Inside a camera head, a small gearmotor has to be held beside the head's roll bearing. Datum: the flat end of the bearing boss, 46 mm across, which has four M2 threads on a 41.5 mm circle. A hub 28.5 mm in diameter passes through its middle, and its 42 mm flange starts 2.5 mm in front of the boss. The head turns round that hub.

The motor lies behind, 28.75 mm below the axis. It is 12 x 10 mm, with a 4 mm pilot and two M1.6 threads 9 mm apart. Its pinion starts 5 mm ahead and pushes with 45 N. A block that steadies the pinion's free end stands beside it, with two M2 screws 11.5 mm to the side and 4.4 mm apart. Dry; 30 a year.

Only 2.5 mm is free between the boss and the hub's flange, which decides most of this part. A 2 mm sheet leaves 0.5 mm of running gap, and the four screws that hold it must be countersunk flush, because the flange passes over their heads.

I laser-cut it from 304, then drill, tap and countersink. Steel matters here: the pinion's steady is screwed into the plate itself, and 2 mm gives an M2 thread five turns.

The plate is a ring, 49 mm outside and 34 mm inside, so the hub clears it by 2.75 mm all round. A tab reaches down to the motor and extends 15 mm to one side, under the steady's foot. Motor and steady so share one plate, and the pinion's two supports keep their distance under the 45 N. Fillets of 3 mm join tab and ring.

The model, in build123d:

```python
"""Roll motor plate. Carries the roll motor and its pinion's steady."""

import math
from build123d import *

CLEAR = {1.6: 1.8, 2: 2.4, 2.5: 2.9, 3: 3.4, 4: 4.5, 5: 5.5, 6: 6.6, 8: 9}
SUNK_HEAD = 2.24  # ISO 10642 head, in diameters
CAP_BOSS = 46
CAP_PLATE_T = 2
CAP_PLATE_CIRCLE = 41.5
ROLL_M = 0.5
ROLL_TEETH = (17, 98)
ROLL_CENTRES = ROLL_M * sum(ROLL_TEETH) / 2
PINION_STEADY = (9, 8, 15, 3)
PINION_STEADY_SCREWS = [(11.5, 2.2), (11.5, -2.2)]
N20_APART = 9
DOWN = (Align.CENTER, Align.CENTER, Align.MAX)


def polar(r, degrees):
    return r * math.cos(math.radians(degrees)), r * math.sin(math.radians(degrees))


def circle_of(d, count, start=0):
    return [polar(d / 2, start + 360 * k / count) for k in range(count)]


def on_top(points, z):
    return [Pos(x, y, z) for x, y in points]


def pad(x0, x1, y0, y1, r, plane=Plane.XY):
    with BuildSketch(plane) as drawn:
        with Locations(((x0 + x1) / 2, (y0 + y1) / 2)):
            RectangleRounded(x1 - x0, y1 - y0, r)
    return drawn.sketch


def drill(places, d, depth, lead_in=0):
    with Locations(*places):
        Cylinder(d / 2, depth, align=DOWN, mode=Mode.SUBTRACT)
        if lead_in:
            Cone(d / 2 - lead_in, d / 2 + lead_in, 2 * lead_in, align=DOWN, mode=Mode.SUBTRACT)


def countersink(places, m, depth):
    drill(places, CLEAR[m], depth)
    with Locations(*places):
        Cone(m / 2, SUNK_HEAD * m / 2, (SUNK_HEAD - 1) * m / 2, align=DOWN, mode=Mode.SUBTRACT)


with BuildPart() as plate:
    with BuildSketch() as plan:
        Circle(CAP_BOSS / 2 + 1.5)
        add(pad(-8.5, PINION_STEADY[2], -ROLL_CENTRES - 5.5, 0, 3))
        fillet([v for v in plan.vertices() if abs(math.hypot(v.X, v.Y) - CAP_BOSS / 2 - 1.5) < 0.01 and v.Y < -1], 3)
        Circle(17, mode=Mode.SUBTRACT)
    extrude(amount=CAP_PLATE_T)
    motor = Pos(0, -ROLL_CENTRES, CAP_PLATE_T)
    drill([motor], 4.2, CAP_PLATE_T)
    drill([motor * Pos(at) for at in circle_of(N20_APART, 2)], CLEAR[1.6], CAP_PLATE_T)
    drill([motor * Pos(at) for at in PINION_STEADY_SCREWS], 2, CAP_PLATE_T)
    countersink(on_top(circle_of(CAP_PLATE_CIRCLE, 4, 45), CAP_PLATE_T), 2, CAP_PLATE_T)

result = plate.part
```
